- Catches the sprung plunger that locks a cart's folding handle upright, on the right side.
- Origin: on the handle's pivot axis, in the plane of the rail's inner face. X runs rearward, Y outboard, Z up.
- The rail's underside is at Z -12.5, from Y 0 to 25. Its corners have a 3 mm radius, so it is flat from Y 3 to 22.
- A 16 mm square cross bar lies under the rail from X -10.3 to -26.3 and ends at Y 23.
- The plunger points outboard and swings at 38 mm radius, from the rear down to X 0, Z -38. Free, its tip reaches Y 5.4. It must be pushed in to Y 0 on the way, then spring out and lock.
- Its nose is 10 mm in diameter and tapers 7 degrees a side over the last 6 mm.
- Locked, it pushes fore or aft with up to 3.6 kN.
- 10,000 a year.

One wrapped strip of 2 mm S355 makes the lock plate, the ramp, an end wall and an outer plate. Blanking and forming it on a multi-slide suits 10,000 a year and gives every corner the same thickness and bend.

The ramp starts 6.5 mm outboard, beyond the free plunger's 5.4 mm, and brings it to the lock plate over 10 mm. The hole is 9.6 mm, smaller than the nose, so the taper seats in it without play. At 3.6 kN the pressure would be 3,600 / (9.6 × 2) = 188 MPa if the nose filled the hole, but the taper touches only the hole's inboard edge. That edge yields until about 3,600 / (9.6 × 355) = 1.06 mm of the thickness carries the load, and so gives way by up to 1.06 × tan 7° = 0.13 mm. To follow it, the plunger needs about all of the 1 mm of travel that it has left, from Y 4.4 to 5.4.

The end wall's top edge meets the rail. Those of the lock plate and the outer plate lie under the rail's round corners, in grooves that open from 0.2 mm to 3 mm and take the weld. The lock plate's front edge meets the cross bar, so it can be welded too. The outer plate runs on to X -26.3 and closes the bar's open end.

The lock plate hangs to Z -48, which leaves 5.2 mm below the hole. The outer plate needs no such depth and stops 21 mm below the rail, with a sloping cut between them.

The model, in FreeCAD:

```python
"""Right rear bracket."""

import math
import FreeCAD as App
import Part
from FreeCAD import Vector

BIG, SMALL, SLIM = 25, 20, 16  # tube sizes
HALF = SMALL / 2
DECK = 230
RAIL_Z = DECK - BIG / 2
UNDER = DECK - BIG
LOCK_ARM = 38
STOP_GAP = 0.3  # room for the coat and for welding errors, so that each plunger reaches its hole
STOP_X = HALF + STOP_GAP
SHEET, RAMP_X, RAMP_RUN, RAMP_RISE = 2, 10, 10, 6.5
BRACKET_DROP = 48
SKIRT = 21
LOCK_HOLE = 9.6
FOLD, CORNER = 2 * SHEET, SHEET / 2

REAR_TOP = UNDER - RAIL_Z
REAR_END = STOP_X + SLIM  # its outer plate closes the rear bar
SKIRT_EDGE = [(RAMP_RISE + FOLD, -BRACKET_DROP), (BIG - FOLD - CORNER, REAR_TOP - SKIRT)]


def edges_along(shape, axis):
    """The straight edges of a shape that run parallel to an axis."""
    return [
        e
        for e in shape.Edges
        if isinstance(e.Curve, Part.Line) and abs(e.Curve.Direction.dot(axis)) > 0.9999
    ]


def prism(points, direction):
    """A closed polygon, extruded."""
    return Part.Face(Part.makePolygon(points + points[:1])).extrude(direction)


def bent_block(corners, radius):
    """An upright block with its corners at x > 0 rounded."""
    block = prism(
        [Vector(x, y, -BRACKET_DROP) for x, y in corners],
        Vector(0, 0, REAR_TOP + BRACKET_DROP),
    )
    bends = [e for e in edges_along(block, Vector(0, 0, 1)) if e.CenterOfMass.x > 0]
    return block.makeFillet(radius, bends)


# A bracket from above: lock plate, ramp, end wall and outer plate
end = RAMP_X + RAMP_RUN
slope = math.atan2(RAMP_RISE, RAMP_RUN)
outside = bent_block(
    [(-REAR_END, 0), (RAMP_X, 0), (end, RAMP_RISE), (end, BIG), (-REAR_END, BIG)],
    FOLD,
)
inside = bent_block(
    [
        (-REAR_END, SHEET),
        (RAMP_X - SHEET * math.tan(slope / 2), SHEET),
        (end - SHEET, RAMP_RISE + SHEET * math.tan(math.pi / 4 - slope / 2)),
        (end - SHEET, BIG - SHEET),
        (-REAR_END, BIG - SHEET),
    ],
    FOLD - SHEET,
)

# The lock plate is shorter than the outer plate
lock_plate_end = Part.makeBox(
    2 * SLIM,
    2 * FOLD,
    4 * BRACKET_DROP,
    Vector(-STOP_X - 2 * SLIM, -FOLD, -2 * BRACKET_DROP),
)

lock_hole = Part.makeCylinder(
    LOCK_HOLE / 2, 2 * FOLD, Vector(0, -FOLD, -LOCK_ARM), Vector(0, 1, 0)
)

skirt_cut = prism(
    [
        Vector(-BRACKET_DROP, y, z)
        for y, z in [*reversed(SKIRT_EDGE), (BIG, -BRACKET_DROP), (BIG, REAR_TOP - SKIRT)]
    ],
    Vector(2 * BRACKET_DROP, 0, 0),
)

bracket = outside.cut(inside).cut(lock_plate_end).cut(skirt_cut)

# The edges across the plates at their free ends, at x < 0
free_ends = [e for e in edges_along(bracket, Vector(0, 1, 0)) if e.CenterOfMass.x < 0]
result = bracket.makeFillet(CORNER, free_ends).cut(lock_hole)
Part.show(result)
```
